- Covers the top of the gap where a solar drone's raised wing tip meets the inner panel. It must come off so that the joint can be reached.
- Datum: the middle of the gap, on the chord plane, where a matching lower cover meets this one.
- Neighbours: a flat rib on each side, 79.3 mm from the datum at the chord plane. Both lean inward by 7.5° toward the top.
- Wing section: chord 1,800 mm, nose 560 mm ahead of the spar, 195 mm high over the spar, trailing edge 6 mm thick. The upper surface has radii of 40, 180, 600, 1500 and 5000 mm, turning 35, 22, 20 and 18° before the last. A straight run of 2 mm leads into each of the first four arcs, and one of 24 mm into the last.
- Solar cells beside it stand 1.2 to 1.5 mm above that surface.
- Inside: a 200 mm tube whose top reaches about 175 mm above the datum.
- Load: about 25 N of suction. 12 a year.

The cover is a wide, light shell with a curved section and only 25 N on it, so foam is enough. I press it in matched tools that part upward. A flat skin would have nothing to hold its shape across the gap.

Both ends lean by the same 7.5°, so the piece is symmetrical and one tool serves both wings. It is 159 mm wide at the chord plane and narrows to about 107 mm at the crest.

The outside stands 1.5 mm above the wing's surface, level with the cells. The inside lies 3 mm below it, so the wall is 4.5 mm, and the lower 3 mm of that edge butts against the ribs. Glue holds it there: 3 mm over some 1.9 m a side is about 11,000 mm², so 25 N puts only 0.002 MPa on it. To reach the joint, the glue is cut with a thin blade along both ribs, and laid afresh when the cover goes back. About 16 mm is left over the tube. At the trailing edge the last 15 mm are solid, as a land against the lower cover.

The model, in CadQuery:

```python
"""Upper joint band."""

import math
import cadquery as cq

CHORD = 1800
SPAR_BACK = 560
SPAR_UP = 76
BAND = 70  # half the width of the gap, along the spar's axis
UPPER_ARCS = ((40, 35), (180, 22), (600, 20), (1500, 18), (5000, None))  # radius and turn, from the nose aft
ARC_GAP = 2
LEAD_FLAT = 24  # the straight run ahead of the last upper arc
EDGE = 3  # half the thickness of a trailing edge
WALL = 3  # foam shells
BAND_PROUD = 1.5  # a joint band stands level with the cells
LAND = 15  # bond land at a moulded trailing edge
TIP_RISE = 15


def sin(angle):
    return math.sin(math.radians(angle))


def cos(angle):
    return math.cos(math.radians(angle))


def wing_arcs():
    """Centre, radius and the two headings of each arc of the section's upper surface. The last one aims at the trailing edge."""
    point, heading, arcs = cq.Vector(SPAR_BACK, 0), 90, []
    for radius, turn in UPPER_ARCS:
        point += cq.Vector(-cos(heading), sin(heading)) * (ARC_GAP if turn else LEAD_FLAT)
        centre = point - outward(heading) * radius
        aim = cq.Vector(SPAR_BACK - CHORD, EDGE) - centre
        end = heading - turn if turn else math.degrees(math.atan2(aim.x, aim.y) + math.acos(radius / aim.Length))
        arcs.append((centre, radius, heading, end))
        point, heading = centre + outward(end) * radius, end
    return arcs


def outward(heading):
    return cq.Vector(sin(heading), cos(heading))


def foil_outline(wall=0, proud=0):
    """Half a section, closed along the chord, or the room inside a skin of that wall, which reaches past the chord."""
    depth = wall or -proud
    nose = SPAR_BACK - depth
    line = cq.Workplane("YZ").moveTo(nose, 0)
    for centre, radius, start, end in wing_arcs():
        a, b, c = (centre + outward(h) * (radius - depth) for h in (start, (start + end) / 2, end))
        line = line.lineTo(a.x, a.y).threePointArc((b.x, b.y), (c.x, c.y))
    tail = cq.Vector(SPAR_BACK - CHORD, EDGE) - outward(end) * depth
    if not wall:
        return line.lineTo(tail.x, tail.y).lineTo(tail.x, 0).close().val()
    stop = tail - (tail - c).normalized() * (3 * LAND)
    return line.lineTo(stop.x, stop.y).lineTo(tail.x + LAND, -0.5).lineTo(nose, -0.5).close().val()


BAND_DROP = SPAR_UP * cos(TIP_RISE / 2) - BAND * sin(TIP_RISE / 2)


def band_solid(hollow=False):
    """Half of the band between an inner panel and its tip, with its origin on the parting."""
    section = foil_outline(WALL * hollow, BAND_PROUD)
    ends = [
        cq.Location((0, 0, BAND_DROP), (0, 1, 0), hand * -TIP_RISE / 2) * cq.Location((hand * (BAND + hollow), 0, -SPAR_UP))
        for hand in (-1, 1)
    ]
    return cq.Workplane(obj=cq.Solid.makeLoft([section.moved(end) for end in ends], True))


result = band_solid().cut(band_solid(hollow=True))
```
